Inside a camera drone, this piece roofs the battery's bay and carries the motor driver board above it. x from the middle, y aft, z up from the ground, in mm.
- The pack slides in from behind: 32.8 wide, z 23.3 to 46.9, front at y 9.6. On top it has a rib 1.2 wide and 1.3 high at x 6, and from y 63.5 aft a latch 14 wide up to z 50.4.
- The belly below has bosses at z 23.3 for 2 mm screws, at (±13.5, 4.4) and (±21.2, 75).
- Board: 1.2 thick, underside at z 50, holes at (±15.7, 11) and (±15.7, 57.2) for 1.4 x 4 tapping screws.
- A contact plug, 14 x 6, sits in front of the pack at z 35.1. It has a flange 18 wide on each side of this piece's front wall, and its blades reach aft into the pack to y 14.3. It is already wired to the board when it arrives from above.
- The hull's lid has bosses of 4.2 at (±13.8, 66.3), ending at z 54. Their 2 x 6 screws are driven up through the empty bay.
- The pack weighs 120 g; landings reach 11 g.
- 60,000 a year.

This is a thin box with many fixing points, which moulded ABS gives in one piece. It is open below and behind, so a core forms the whole inside without slides.

Side walls and roof are 1.2 mm, the front wall is 1.5, and the groove and hood described below have walls of 1. The pack has at least 0.2 mm on each side and 0.3 above, but only 0.2 over its rib. A groove in the roof takes its rib and a raised hood clears its latch. If the pack bounces in a landing, 0.12 x 11 x 9.81 = 13 N press on the roof, which four screws through 1.4 mm feet hold down.

The plug can't be threaded through a hole once it is wired. So the front wall has a notch that is open at the top, and the roof is cut away above it. The plug drops straight in.

Four bosses carry the board 1.6 mm above the roof. Two tall wells take the lid's screws from inside the bay, with the heads seated at z 52.6. A ring on top of each well centres the lid's boss.

CAD program (FreeCAD, mm):

```python
"""Battery tunnel."""

import math
import FreeCAD as App
import Part
from FreeCAD import Vector

THIN = 1.2
DRAFT = 1
PLAY = 0.1
LEAD_IN = 0.3
BODY_HOLE = 2.3
BODY_WELL = 4.3
BODY_BOSS = 4.2
SMALL_PILOT = 1.1
SMALL_BOSS = 3.3
SEAM = 54
REAR_SEAM = 23.3
PAD_Y = 66.3
TAIL_SCREW = (13.8, PAD_Y)
TUNNEL_SCREWS = [(13.5, 4.4), (21.2, 75)]
LIP_H = 1.2
BATTERY_W = 32.8
BATTERY_H = 23.6
BATTERY_Y = 9.6
BATTERY_Z = REAR_SEAM
BATTERY_NOSE = 1
KEY_RIB_X, KEY_RIB_W, KEY_RIB_H = 6, 1.2, 1.3  # on the pack's top only, so that it doesn't go in upside down
LATCH_W = 14
LATCH_ROOT = 68
LATCH_TOP = BATTERY_Z + BATTERY_H + 3.5
TUNNEL_TOP, TUNNEL_END = BATTERY_Z + BATTERY_H + 0.3 + THIN, 78
CONTACT_W, CONTACT_H = 14, 6
DRIVER_AT = (0, 31, 50)
DRIVER_HOLES = [(s * 15.7, y) for y in (-20, 26.2) for s in (1, -1)]


def lean(height, angle=DRAFT):
    return abs(height) * math.tan(math.radians(angle))


def centred(w, h, x=0, y=0):
    return x - w / 2, x + w / 2, y - h / 2, y + h / 2


def inset(rect, d):
    """The rectangle with each side moved inward by d."""
    x0, x1, y0, y1 = rect
    return x0 + d, x1 - d, y0 + d, y1 - d


def outline(rect, z=0, r=0):
    x0, x1, y0, y1 = rect
    if not r:
        return Part.makePolygon([Vector(x0, y0, z), Vector(x1, y0, z), Vector(x1, y1, z), Vector(x0, y1, z), Vector(x0, y0, z)])
    corners = [(x0 + r, y0 + r, 180), (x1 - r, y0 + r, 270), (x1 - r, y1 - r, 0), (x0 + r, y1 - r, 90)]
    arcs = [Part.makeCircle(r, Vector(x, y, z), Vector(0, 0, 1), a, a + 90) for x, y, a in corners]
    edges = []
    for arc, after in zip(arcs, arcs[1:] + arcs[:1]):
        edges += [arc, Part.makeLine(arc.Vertexes[-1].Point, after.Vertexes[0].Point)]
    return Part.Wire(edges)


def block(rect, z0, z1, draft=DRAFT, r=0):
    """A prism that has this outline at z0 and narrows toward z1 by the draft."""
    step = lean(z1 - z0, draft)
    return Part.makeLoft([outline(rect, z0, r), outline(inset(rect, step), z1, r and max(r - step, 0.2))], True, True)


def peg(at, d, z0, z1, draft=DRAFT):
    """A round that has this diameter at z0 and narrows toward z1 by the draft."""
    foot, way = Vector(*at, z0), Vector(0, 0, math.copysign(1, z1 - z0))
    if not draft:
        return Part.makeCylinder(d / 2, abs(z1 - z0), foot, way)
    return Part.makeCone(d / 2, d / 2 - lean(z1 - z0, draft), abs(z1 - z0), foot, way)


def lead_in(at, d, z, out=1):
    """The chamfer of a bore whose mouth lies at z and faces up (1) or down (-1)."""
    return peg(at, d - 2 * PLAY, z - out * (LEAD_IN + PLAY), z + out * PLAY, -45)


def both(*solids):
    return [s for solid in solids for s in (solid, solid.mirror(Vector(0, 0, 0), Vector(1, 0, 0)))]


def spigot(at):
    """Stands on a screw's well and centres the boss of the hull's lid."""
    ring = peg(at, BODY_WELL + 2.3, SEAM, SEAM + LIP_H)
    ring = ring.cut(peg(at, BODY_BOSS + 2 * PLAY, SEAM, SEAM + 2, -DRAFT))
    return ring.cut(lead_in(at, BODY_BOSS + 2 * PLAY, SEAM + LIP_H))


BATTERY_MID = BATTERY_Z + BATTERY_H / 2
BATTERY_TOP = BATTERY_Z + BATTERY_H
CONTACT_Z = BATTERY_MID
PACK_BOARD_Y = BATTERY_Y + 5
TUNNEL_FRONT = BATTERY_Y - 2.6
CONTACT_NOTCH = (-CONTACT_W / 2 - PLAY, CONTACT_W / 2 + PLAY, TUNNEL_FRONT - 1, TUNNEL_FRONT + 3)
CONTACT_WAY = (-CONTACT_W / 2 - 2.2, CONTACT_W / 2 + 2.2, TUNNEL_FRONT - 1, PACK_BOARD_Y)  # the contacts come down through the roof, already wired to the motor driver board
HOOD_Y = LATCH_ROOT - 4.6


def tunnel_ways(wall=0):
    """The groove for the pack's key rib, and the hood over its latch."""
    half, below = KEY_RIB_W / 2 + 0.4 + wall, BATTERY_TOP - 1
    return [block((KEY_RIB_X - half, KEY_RIB_X + half, BATTERY_Y + BATTERY_NOSE, HOOD_Y + 1), BATTERY_TOP + KEY_RIB_H + 0.2 + wall, below, -DRAFT),
            block((-LATCH_W / 2 - 0.3 - wall, LATCH_W / 2 + 0.3 + wall, HOOD_Y - wall, TUNNEL_END + (0 if wall else 2)), LATCH_TOP + 0.3 + wall, below, -0.6)]


half, roof = BATTERY_W / 2 + 0.2, TUNNEL_TOP - THIN
x, y, z = DRIVER_AT

tunnel = block((-half - THIN, half + THIN, TUNNEL_FRONT, TUNNEL_END), TUNNEL_TOP, BATTERY_Z, -0.6)
adds, cuts = [], []
for (u, v), size in zip(TUNNEL_SCREWS, ((5.4, 7), (8, 5.4))):
    adds += both(block(centred(*size, u - (size[0] - 5.4) / 2, v + (size[1] - 5.4) / 2), BATTERY_Z, BATTERY_Z + 1.4, r=1))
    cuts += both(peg((u, v), BODY_HOLE, BATTERY_Z, BATTERY_Z + 2, 0))
adds += both(peg(TAIL_SCREW, BODY_WELL + 2.4, SEAM, roof, -DRAFT))
adds += [peg((x + u, y + v), SMALL_BOSS, z, roof, -DRAFT) for u, v in DRIVER_HOLES]
adds += tunnel_ways(1) + both(spigot(TAIL_SCREW))

cuts += [block((-half, half, TUNNEL_FRONT + THIN + 0.3, TUNNEL_END + 2), roof, BATTERY_Z - 1, -0.6), *tunnel_ways()]
cuts += [block(CONTACT_NOTCH, CONTACT_Z - CONTACT_H / 2, CONTACT_Z + CONTACT_H, -0.6), block(CONTACT_WAY, CONTACT_Z + CONTACT_H / 2, z, -0.6)]
cuts += both(peg(TAIL_SCREW, BODY_WELL, SEAM - 1.4, roof - 1, -DRAFT), peg(TAIL_SCREW, BODY_HOLE, SEAM - 2, SEAM + 1, 0))
cuts += [peg((x + u, y + v), SMALL_PILOT, z, roof - 1, 0) for u, v in DRIVER_HOLES]

result = tunnel.multiFuse(adds).cut(cuts).removeSplitter()
Part.show(result)
```
